This is the rear half of a cap that keeps six stacks of loose spring strips in line at the top of an exosuit's back. The front half is bonded to the foremost strip of each stack; everything behind that must slide freely in yours.

Take y 0 at the strips' top ends and z 0 at their front faces, z rearward, in mm. Stacks: 11.1 wide, centred on x ±8, ±24, ±40, and 9 to 14.4 thick. At full bow the rearmost strip of the thickest stack draws 15.4 down, and it must not leave the cap. In a backward bend it rises 2.9. The halves part at z 3.6. Seven M2.5 screws come from the front at x 0, ±16, ±32, ±48, y −4.5, and need their threads here.

Loads are small: the screws' pull and knocks. 50 a year.

The rearmost strip sets the height. It draws down 15.4 mm, so the pockets cover 18.5 mm of strip and still hold 3.1 mm of it at full bow. Above the strips there is 3 mm of room for the backward bend.

The pockets reach z 14.8, 0.4 mm behind the thickest stack, and are 11.9 mm wide. At the mouth they flare by 1.2 mm behind and beside the strips, over 2 mm, so that a layer on its way back finds its place. Six deep pockets at 50 a year point to sintered PA12.

Nylon threads would wear, so each screw gets a threaded insert 4 mm long. The inserts go in from the rear face, where the wall is 4.2 mm thick, and the screws pull them further in, not out. A slot across the walls between the pockets lets the screws through.

The part in CadQuery (millimetres):

```python
"""Back cap rear."""

import cadquery as cq

CLEAR = {2: 2.4, 2.5: 3.1, 3: 3.4, 4: 4.5, 5: 5.5}
STRIP_T = 1.8
STRIP_W = 11.1
MOST_LAYERS = 8
FULL_STACK = MOST_LAYERS * STRIP_T
BACK_PITCH = 16
BACK_STACKS = [(k - 2.5) * BACK_PITCH for k in range(6)]
BACK_GAPS = [(k - 3) * BACK_PITCH for k in range(7)]
CAP_REAR, CAP_SPLIT, CAP_PLAY, CAP_R = 19, 2 * STRIP_T, 0.4, 2
MOUTH_FLARE, MOUTH_L = 1.2, 2  # behind and beside a sliding stack the mouth flares, and leads a layer back in
INSERT_D, INSERT_L = 3.5, 4
CAP_WIDTH, SKIRT, ROOM, END = 107, 18.5, 3, 1.5
POCKET = FULL_STACK + CAP_PLAY
SCREW_Y = -4.5

top, width = ROOM + END, STRIP_W + 2 * CAP_PLAY

half = (
    cq.Workplane("XY", origin=(0, (top - SKIRT) / 2, CAP_SPLIT))
    .box(CAP_WIDTH, top + SKIRT, CAP_REAR - CAP_SPLIT, centered=(True, True, False))
    .edges("|Z or >Z")
    .fillet(CAP_R)
)

pockets = (
    cq.Workplane("XY")
    .pushPoints([(x, ROOM - SKIRT) for x in BACK_STACKS])
    .rect(width, 2 * SKIRT)
    .extrude(POCKET)
)
half = half.cut(pockets)

for x in BACK_STACKS:
    mouth = (
        cq.Workplane("XZ", origin=(x, -SKIRT, 0))
        .center(0, (POCKET + MOUTH_FLARE) / 2)
        .rect(width + 2 * MOUTH_FLARE, POCKET + MOUTH_FLARE)
        .workplane(offset=-MOUTH_L)
        .center(0, -MOUTH_FLARE / 2)
        .rect(width, POCKET)
        .loft(combine=True)
    )
    half = half.cut(mouth)

# the screws pass through a gap in the walls between the pockets
screw_gap = (
    cq.Workplane("XY")
    .center(0, SCREW_Y)
    .rect(2 * BACK_GAPS[-1] + CLEAR[2.5], CLEAR[2.5])
    .extrude(POCKET)
)
half = half.cut(screw_gap)

half = (
    half.faces(">Z")
    .workplane(origin=(0, 0, CAP_REAR))
    .pushPoints([(x, SCREW_Y) for x in BACK_GAPS])
    .cboreHole(CLEAR[2.5], INSERT_D, INSERT_L, depth=2 * INSERT_L)
)

result = half
```
